- One of four gripper fingers that lift drink bottles, 60 mm across, without marking them. It should wrap round the bottle when pressed.
- Datum: gripper axis is y = 0, mounting face is z = 0; x runs across the finger.
- The bottle lies along x, its centre at y = 0, z = 87. A gripping pad 1.8 mm thick is bonded to the finger's inner face, and caps its last 6 mm.
- Root: held between two plates, 15 mm apart and 2 thick, which end at z = 44. Two sleeves of 5 mm pass through at (y, z) = (31, 40) and (41, 40).
- The next finger is 34 mm away, centre to centre.
- Push on the bottle: about 25 N.
- 4,000 a year.

I use a fin-ray form: a wedge with two skins joined by ribs. Pressed on its face, it bends toward the load and curls round the bottle, with no joints. It runs from z = 45 to 109, 20 mm deep at the root and 4.5 at the tip. The inner face leans out by 8°, so that the pad lies against the bottle's side.

The skins are 1.8 mm on average, and ribs of 1.3 mm at their ends divide six cells. The last 6 mm are solid, where the pad's cap is bonded on. How far it curls at 25 N has to be tried.

The root block is 15 mm wide between the plates. Above them the finger widens to 19, flush with their outsides, and narrows to about 13.4 at the tip. At 4,000 a year a mould pays. I choose TPU, with the parting in the middle of the width. The cells and sleeve holes run straight across, so both halves open without slides.

The walls along the pull are up to 9.5 mm deep in each half, and TPU clings to straight cores, so all of them have 1° of draft from the parting. The ribs thus grow from 1.3 mm at their ends to 1.6 in the middle of the width, and the skins from about 1.6 to 1.95; the curl has to be tried with those. The inner face falls back by up to 0.17 mm at its edges, which the pad's glue fills. The sleeve holes open from 5 mm in the middle to 5.3 at the plates.

The ribs flex at every grip, and would tear at sharp corners, so the cells' corners have a radius of at least 0.5 mm.

The model, in CadQuery:

```python
"""Finger."""

from math import radians, tan
import cadquery as cq

ROOT_HOLES = [(31, 40), (41, 40)]
ROOT_SPACER = 5
FINGER_ROOT_W = 19
FINGER_TIP_W = 13
ROOT_W = 15
SKIN = 1.8
PAD_CAP = 6
RIBS = 6
DRAFT = 1  # degrees, from the parting in the middle of the width
THICKER = 0.15  # what each wall of a cell gains at the parting, so that the draft leaves the ribs 1.3 at their ends
CELL_CORNER = 0.5  # at the parting; the draft widens it outward
FINGER_ROOT, FINGER_TIP, FINGER_FACE, ROOT_T, TIP_T, SPLAY = 45, 109, 26, 20, 4.5, 8


def finger_face(z):
    return FINGER_FACE + (z - FINGER_ROOT) * tan(radians(SPLAY))


def finger_back(z):
    return finger_face(z) + ROOT_T + (TIP_T - ROOT_T) * (z - FINGER_ROOT) / (FINGER_TIP - FINGER_ROOT)


def wedge(back, face, low, high):
    """What lies between the finger's back and face, each moved outward by so much, between two heights."""
    return [(finger_face(low) + face, low), (finger_back(low) + back, low), (finger_back(high) + back, high), (finger_face(high) + face, high)]


step, back, top = (FINGER_TIP - FINGER_ROOT - PAD_CAP) / RIBS, finger_back(FINGER_ROOT), ROOT_HOLES[0][1] - 4.5
root, tip = FINGER_ROOT_W / 2, FINGER_TIP_W / 2
depth = root + 1

# half of the finger, from the parting outward
outline = [
    (FINGER_FACE, top),
    (back, top),
    (back, FINGER_ROOT),
    (finger_back(FINGER_TIP), FINGER_TIP),
    (finger_face(FINGER_TIP), FINGER_TIP),
    (FINGER_FACE, FINGER_ROOT),
]
body = cq.Sketch().polygon(outline + outline[:1]).vertices("<X and <Y").fillet(1).reset()
half = cq.Workplane("YZ").placeSketch(body).extrude(depth, taper=DRAFT)

# the lip at the back of the root
lip = (
    cq.Workplane("YZ")
    .polyline([(back - 2, top - 4), (back, top - 4), (back, top + 4), (back - 2, top + 4)])
    .close()
    .extrude(depth, taper=DRAFT)
)
half = half.union(lip)

# the cells between the ribs
for k in range(RIBS):
    points = wedge(-SKIN - THICKER, SKIN + THICKER, FINGER_ROOT + k * step + 0.5 + THICKER, FINGER_ROOT + (k + 1) * step - 0.8 - THICKER)
    cell = cq.Sketch().polygon(points + points[:1]).vertices().fillet(CELL_CORNER).reset()
    half = half.cut(cq.Workplane("YZ").placeSketch(cell).extrude(depth, taper=-DRAFT))

half = half.cut(cq.Workplane("YZ").pushPoints(ROOT_HOLES).circle(ROOT_SPACER / 2).extrude(depth, taper=-DRAFT))

# the finger's width narrows toward the tip
width = (
    cq.Workplane("XZ")
    .polyline([(-root, 0), (root, 0), (root, FINGER_ROOT + 1), (tip, FINGER_TIP + 5), (-tip, FINGER_TIP + 5), (-root, FINGER_ROOT + 1)])
    .close()
    .extrude(-60)
)
finger = half.mirror("YZ", union=True).intersect(width)

# the jaw plates lie let in, under shoulders that have draft too
shoulder, rise = FINGER_ROOT - 0.6, (FINGER_ROOT_W - ROOT_W / 2) * tan(radians(DRAFT))
for s in (1, -1):
    finger = finger.cut(
        cq.Workplane("XZ")
        .polyline([(s * ROOT_W / 2, 0), (s * FINGER_ROOT_W, 0), (s * FINGER_ROOT_W, shoulder + rise), (s * ROOT_W / 2, shoulder)])
        .close()
        .extrude(-60)
    )

result = finger
```
